- Carries the magnet track of a linear motor on top of a steel beam and takes its thrust, 1,080 N at peak.
- Datum: the beam's ground inner face, and the middle of its 1,300 mm length.
- The beam's top is flat only from 9 to 59 mm; beyond that its corners are round. Its outer side is at 69.
- Two 15 mm holes at each end of the beam's top, at 21 and 49 mm and 15 mm from the end, let a driver reach the bolts that hold the beam down. They must stay open until the track goes on.
- The track is 85 mm deep, from −10 to 75, 1,290 long, and weighs 18 kg. Ten M4 screws go 8 mm down through its foot at 68 mm, in pairs 28 apart, the pairs 267 apart.
- The track's underside must lie flat, 9 mm above the beam's top, level with the saddle that carries the coil.
- Indoors; 120 a year.

The screw row at 68 mm lies over the beam's round corner, where the tube offers neither a flat nor a thread. A bar welded on top brings both.

I use bright S235 flat, 60 x 10, sawn to 1,230 mm, which leaves 35 mm of beam free at each end. It spans 13 to 73 mm from the datum, so the threads keep 3 mm of metal to its edge and the track's middle, at 32.5, rests on it.

Welding pulls a long bar crooked. The bed is therefore milled and ground by 1 mm only after it is on the beam, down to the 9 mm asked, and tapped then too. The M4 threads go right through and take the screws' 8 mm.

Each screw's share of the peak thrust is 108 N, which friction under the clamped track carries.

CAD program (CadQuery, mm):

```python
"""Track bed, as ground. x points outward from the bar's middle, which lies 43 mm from the beam's ground face; y runs along the beam from its middle; z is up from the beam's top.
BED_X and TRACK_X are measured from the machine's middle, where the beam's ground face is at 635."""

import cadquery as cq

FACE_STOCK = 1
Y_MOTOR_DEEP = 85
TRACK_SCREW_EDGE = 7
TRACK_SCREW_D = 4
BED_W, BED_T, BED_L, BED_X = 60, 10 - FACE_STOCK, 1230, 678
TRACK_X = 625
POCKET_PITCH = 267
POCKET_W = 28


def row(count, pitch, middle=0):
    return [middle + (k - (count - 1) / 2) * pitch for k in range(count)]


def both(size):
    return (-size / 2, size / 2)


POCKET_YS = row(5, POCKET_PITCH)
Y_TRACK_SCREW_X = TRACK_X + Y_MOTOR_DEEP - TRACK_SCREW_EDGE - BED_X
Y_TRACK_SCREW_YS = [y + dy for y in POCKET_YS for dy in both(POCKET_W / 2)]

bed = (
    cq.Workplane("XY")
    .box(BED_W, BED_L, BED_T, centered=(True, True, False))
    .faces(">Z")
    .workplane(origin=(0, 0, BED_T))
    .pushPoints([(Y_TRACK_SCREW_X, y) for y in Y_TRACK_SCREW_YS])
    .hole(TRACK_SCREW_D)
)

result = bed
```
